Between the tilt swivel and the nozzle of a water cannon, the flow of 80 L/s at 10 bar must turn through 90 degrees in very little room: each end face lies 62 mm from the point where the two pipe axes cross. Both neighbours are stainless, 96 mm outside, with a socket 89.4 mm wide and 3 mm deep for locating before welding; their bores are 76 mm at the swivel and 84 mm at the nozzle. The nozzle's recoil of 3.6 kN acts along the outlet's axis, the water may be dirty, the outside is in full view, and a year's need is 100.

A standard short 3 inch pipe bend needs 76 mm from face to axis, so none fits into 62. I cast the elbow in 304, in sand round a core. A hundred a year don't justify dearer tooling, and the same steel as its neighbours welds well.

The bend has a centre radius of 62 mm, an outside of 96 and a bore of 84, so the water slows to 14.4 m/s while it turns. The wall is 6 mm. Pressure needs little of that: 1 MPa × 42 / 6 = 7 MPa in a straight pipe, and 1 MPa × (62² − 20²) / (20² − 14²) = 17 MPa on the inside of so tight a bend. The recoil, 62 mm from the swivel's joint, bends the 3.3 mm of wall that the socket leaves there: 3.6 kN × 62 mm / 21,500 mm3, or about 10 MPa. The rest is for the foundry and the weld.

On each end a pilot, 88.9 mm across and 3 long, is milled to enter the neighbour's socket. It centres the elbow, and the face milled square round it fixes the angle between the axes before welding, and the outside is polished afterwards.

CAD program (FreeCAD, mm):

```python
"""Outlet elbow. The origin is the middle of the end face at the swivel, with z into the bend; the pipe axes cross at (0, 0, 62), and the outlet looks along +x."""

import FreeCAD as App
import Part
from FreeCAD import Vector

PEDESTAL_D = 88.9
WATERWAY_D = 96
WATERWAY_BORE = 84
ELBOW_R = 62
PILOT_L = 3


def pilot(at, way):
    """Stands out of a bend's end, into the socket of the piece that is welded to it."""
    outer = Part.makeCylinder(PEDESTAL_D / 2, PILOT_L, at, way)
    return outer.cut(Part.makeCylinder(WATERWAY_BORE / 2, PILOT_L, at, way))


ELBOW_ENDS = [(Vector(0, 0, 0), Vector(0, 0, -1)), (Vector(ELBOW_R, 0, ELBOW_R), Vector(1, 0, 0))]


def elbow_run(d):
    """A quarter bend in the XZ plane, about (ELBOW_R, 0), going clockwise from the angle 180."""
    section = Part.Face(Part.Wire(Part.makeCircle(d / 2)))
    return section.revolve(Vector(ELBOW_R, 0, 0), Vector(0, 1, 0), 90)


elbow = elbow_run(WATERWAY_D).cut(elbow_run(WATERWAY_BORE))
elbow = elbow.multiFuse([pilot(*end) for end in ELBOW_ENDS]).removeSplitter()

result = elbow
Part.show(result)
```
